- Upper part of the round shell that guards a pleated filter and carries everything below it. Clean air leaves outward through it.
- Top edge: welded under a flat steel plate, 516 mm across.
- Bottom edge, 344 mm lower: butt-welded to another shell, 510 mm outside and 1.2 mm thick.
- Inside: the filter, 493 mm across at its end cap, must slide in from below.
- Load: about 600 N hanging from the bottom edge.
- Air: about 480 m³/h leaves through this length, and should meet little resistance.
- Indoors, within reach of people and trolleys.
- 800 are needed each year.

The lower shell sets the diameter and wall: 510 mm and 1.2 mm. That leaves about 7 mm round the filter's cap.

Air gets out through 46 diamonds, each 64 mm wide and 70 mm high, in three staggered rows. Together they open 0.10 m², so 480 m³/h leaves at only 1.3 m/s.

Staggering keeps webs of 36 mm or more between the holes, which hold the shell round when it is rolled and knocked. In the fullest row 16 x 36 mm of web is left, nearly 700 mm² of steel, and 600 N gives less than 1 MPa.

It is laser-cut flat from DC01, rolled and seam-welded. Two rows leave out the diamond on the seam, and the middle row's holes stay 18 mm away from it, so the weld runs in whole metal. Coating follows the last weld.

The model, in FreeCAD:

```python
"""Upper cage. Heights are from the floor: the bottom edge is at z = 1888 and the top edge at z = 2232."""

import FreeCAD as App
import Part
from FreeCAD import Vector

FRAME = 3
SKIN = 1.2
CAN_TOP = 2235
CAGE_D = 510
CAGE_SEAM_Z = 1888
DIAMOND = (64, 70)
DIAMOND_COLUMNS = 16
DIAMOND_PITCH = 71
UPPER_ROWS = (2113, 3)


def on_round(d, z, angle=0):
    """A place on an upright round wall, its z axis pointing outward."""
    turn = App.Placement(Vector(0, 0, 0), App.Rotation(Vector(0, 0, 1), angle))
    return turn * App.Placement(Vector(d / 2, 0, z), App.Rotation(Vector(0, 1, 0), 90))


def tube(d, wall, length, z):
    base = Vector(0, 0, z)
    return Part.makeCylinder(d / 2, length, base).cut(Part.makeCylinder(d / 2 - wall, length, base))


low = CAGE_SEAM_Z
top = CAN_TOP - FRAME
rows = UPPER_ROWS

step = 360 / DIAMOND_COLUMNS
places = [
    on_round(CAGE_D, rows[0] - row * DIAMOND_PITCH, step * (k + row % 2 / 2))
    for row in range(rows[1])
    for k in range(DIAMOND_COLUMNS)
    if k or row % 2
]
# The wall is one sheet, but is drawn as two rings that meet between the second and third rows of diamonds
joint = rows[0] - 1.5 * DIAMOND_PITCH

outline = Part.makePolygon([
    Vector(DIAMOND[1] / 2, 0, -6),
    Vector(0, DIAMOND[0] / 2, -6),
    Vector(-DIAMOND[1] / 2, 0, -6),
    Vector(0, -DIAMOND[0] / 2, -6),
    Vector(DIAMOND[1] / 2, 0, -6),
])
punch = Part.Face(outline).extrude(Vector(0, 0, 12))
cutters = [punch.transformed(place.toMatrix()) for place in places]

# No removeSplitter here: it would remove the joint line between the rings
wall = tube(CAGE_D, SKIN, top - joint, joint).fuse(tube(CAGE_D, SKIN, joint - low, low))
result = wall.cut(cutters)
Part.show(result)
```
